- This is the friction member of a slip clutch that protects a tablet robot's tilt gear. It passes torque from a steel shaft into a plastic ear.
- Datum: shaft axis and the ear's inner face.
- Ear: glass-filled nylon, 3.6 mm thick and 13.5 mm in radius round the axis. Its first 1.2 mm is a lip bored 16.6 mm; the rest can be bored to suit.
- Shaft: plain seat of 8.96 mm, on which the part must turn freely when slipping. A 16 mm steel collar bears on one side.
- A 19 mm steel washer bears on the other side and must not touch the nylon.
- Clamping force 540 N; slip at 1.6 N m, now and then, dry.
- The part must never turn or loosen in the ear.
- 3,000 a year.

Both rubbing neighbours are steel, so the plate is brass: it slides on them dry without seizing, and it turns quickly from bar.

Its thickness follows from the ear: 3.6 − 1.2 = 2.4 mm. The plate then rests on the lip and ends level with the outer face. At 20 mm across it is wider than the 19 mm washer, which therefore bears on brass alone, and the ear still has 3.5 mm of nylon around it.

The rim is knurled and pressed hot into the ear, so the nylon flows into the knurl. At slip the rim carries 1.6 N m / 10 mm = 160 N over 151 mm², about 1 MPa. A 0.3 mm chamfer on the leading edge starts it straight.

The bore is 9 H7, a running fit on the seat. The bore's edge has the same chamfer, so the pressure under the collar is 540 N / 129 mm² = 4.2 MPa, low for brass.

CAD program (CadQuery, mm):

```python
"""Clutch plate. Its knurled rim is pressed hot into the bracket's ear, down to the lip; the shaft's collar and the keyed washer squeeze it.

Z runs outward along the shaft's axis, and the ear's inner face is at z = 11.4 (CHEEK_IN). The rim is drawn plain, without its knurl."""

import cadquery as cq

CLUTCH_D = 20
CLUTCH_COLLAR, CLUTCH_PLATE = 1.2, 2.4  # thicknesses, from the gear motor outward
CLUTCH_BORE = 9
CLUTCH_LEAD = 0.3
CHEEK_IN = 11.4

PLATE_AT = CHEEK_IN + CLUTCH_COLLAR  # where the plate starts along Z

plate = (
    cq.Workplane("XY", origin=(0, 0, PLATE_AT))
    .circle(CLUTCH_D / 2)
    .circle(CLUTCH_BORE / 2)  # 9 H7
    .extrude(CLUTCH_PLATE)
    .faces("<Z")
    .edges()
    .chamfer(CLUTCH_LEAD)
)

result = plate
```
